A drone's motor controller gets rid of its heat through the back of its circuit board, into a finned aluminium case. Something must fill the gap between them.

Datum: the middle one of three phase-lead joints; x runs toward the board's front edge.

- Gap between board and case once screwed down: 1.2 mm.
- Heat: an estimated 5.5 W, from two rows of transistors, one on each side of the joints' line.
- Voltage to the case: up to 59 V.
- Phase joints stand proud at (0, 0) and (0, ±11.3), each needing 7 mm diameter.
- Supply joints at (8, ±21.5) need the same.
- Over each of these five joints the case has a pocket, 7 mm across and 1.5 mm deep, that keeps the solder off the metal.
- Capacitor legs, 2.2 mm thick, at (−8.5, 19.3) and (−13.9, 19.3). Over their joints too the case is recessed 1.5 mm.
- Metal screw seats reach in to y = ±20.4 at x = 0, and forward to x = −27.3 at the rear.
- Board edge at x = 18.5.
- 900 a year.

The filler must conduct heat, insulate and take up tolerance, so I use a soft silicone pad. It is 1.5 mm thick and is squeezed 20% to fill the 1.2 mm gap. Grease would not insulate reliably over that distance.

The pad is 43.5 × 36 mm and covers both rows of transistors. Its area is about 1450 mm² after the holes. In a grade of 3 W/m·K, 5.5 W raises the board by only about 1.5 K over the case.

Three 7 mm holes clear the phase joints, so the solder does not hold the board off the pad. The sides stop at ±18 mm, just where the room for the supply joints begins and short of the capacitor legs. The pad also stays off the screw seats, so the screws pull the board down on metal and the squeeze is the same every time.

It is cut flat, with 3 mm corners.

CAD program (CadQuery, mm):

```python
"""Thermal pad. It also insulates the bridge from the case. The brief's datum, the middle phase joint, is at x = -80 here."""

import cadquery as cq

ESC_X = (-121.5, -61.5)
PAD_T = 1.5
PAD_HALF = 18
ESC_SCREW_X = (-110.5, -80)
ESC_PITCH = 11.3
LEAD_ROOM_D = 7
ESC_PHASES = [(ESC_SCREW_X[1], i * ESC_PITCH) for i in (-1, 0, 1)]

x0, x1 = ESC_SCREW_X[0] + 5, ESC_X[1] - 0.5

result = (
    cq.Workplane("XY")
    .moveTo((x0 + x1) / 2, 0)
    .rect(x1 - x0, 2 * PAD_HALF)
    .extrude(PAD_T)
    .edges("|Z")
    .fillet(3)
    .pushPoints(ESC_PHASES)
    .circle(LEAD_ROOM_D / 2)
    .cutBlind(PAD_T)
)
```
